Eight rollers of a peristaltic pump are carried round by this piece, which sits on a stepper's 5 mm shaft and passes on 0.45 N m and up to 36 N of side load. Measured from its rear face, the shaft reaches 21 mm in, with a flat 2 mm from the axis over that whole length; eight 3 x 22 mm ground dowels stand on a 25.3 mm circle with their rear ends at 0.8 mm, and a front disc with a centring pocket 10 mm wide and 3.8 mm deep seats at 19.8 mm, leaving 15.2 mm between the discs for rollers of 7.7 mm. A fixed plate lies 0.5 mm behind, a shoe may come to rest on the rim from a radius of 17.3 mm, the fixing must be reachable from the side, and we need 1,000 a year, light and safe to wipe with ethanol.

I make hub and rear disc in one piece, turned from 6061-T6 bar and anodised, so that bore, spigot and faces come from one chucking and run true.

The disc is 33 mm across and 4.6 mm thick. Its pin holes are 2.98 mm for a press fit and narrow to 2.6 mm, so each dowel stops on a step at the right depth and the air escapes behind it. The 14 mm barrel clears the rollers by 1.8 mm and ends in the shoulder for the front disc. A 9.9 mm spigot, 3.6 mm long, leads that disc on before it meets the pins.

An M3 set screw enters radially through the disc's rim and bears on the shaft's flat. It lies midway between two pins, with 1.8 mm of metal to each hole. The outer 7 mm of its hole is opened to 3.1 mm, so the screw only has to be turned through the inner part.

The model, in build123d:

```python
"""Rotor hub."""

from build123d import *

M3 = 3
SMALL_BREAK = 0.2
SHAFT_D = 5
DISC_D = 33
DISC_T = 4.6
DISC_CHAMFER = 0.8
CAGE_L = 15.2
ROLLERS = 8
ROLLER_D = 7.7
PITCH_R = (DISC_D - ROLLER_D) / 2
HUB_D = 14
SPIGOT_D = 9.9
SPIGOT_L = 3.6
SET_Z = DISC_T / 2
SET_ANGLE = 157.5
SET_CLEAR = 3.1
SET_CLEAR_L = 7
PIN_HOLE = 2.98
PIN_VENT, PIN_SEAT = 2.6, 3.7  # each pin's chamfer stops on the step of its hole in the hub
UP = (Align.CENTER, Align.CENTER, Align.MIN)


def rims(part, z):
    """The circles of a turned piece at height z, smallest first."""
    return part.edges().filter_by(GeomType.CIRCLE).filter_by_position(Axis.Z, z - 0.01, z + 0.01).sort_by(SortBy.RADIUS)


with BuildPart() as p:
    Cylinder(DISC_D / 2, DISC_T, align=UP)
    chamfer(p.edges().filter_by(GeomType.CIRCLE), DISC_CHAMFER)
    with Locations((0, 0, DISC_T)):
        with PolarLocations(PITCH_R, ROLLERS):
            CounterSinkHole(PIN_HOLE / 2, PIN_HOLE / 2 + SMALL_BREAK, PIN_SEAT, 90)
            Hole(PIN_VENT / 2)
        Cylinder(HUB_D / 2, CAGE_L, align=UP)
        Cylinder(SPIGOT_D / 2, CAGE_L + SPIGOT_L, align=UP)
    chamfer([rims(p, DISC_T + CAGE_L)[-1], *rims(p, DISC_T + CAGE_L + SPIGOT_L)], SMALL_BREAK)
    Hole(SHAFT_D / 2)
    with Locations(Rot(0, 0, SET_ANGLE) * Pos(DISC_D / 2, 0, SET_Z) * Rot(0, 90, 0)):
        CounterBoreHole(M3 / 2, SET_CLEAR / 2, SET_CLEAR_L, DISC_D / 2)

result = p.part
```
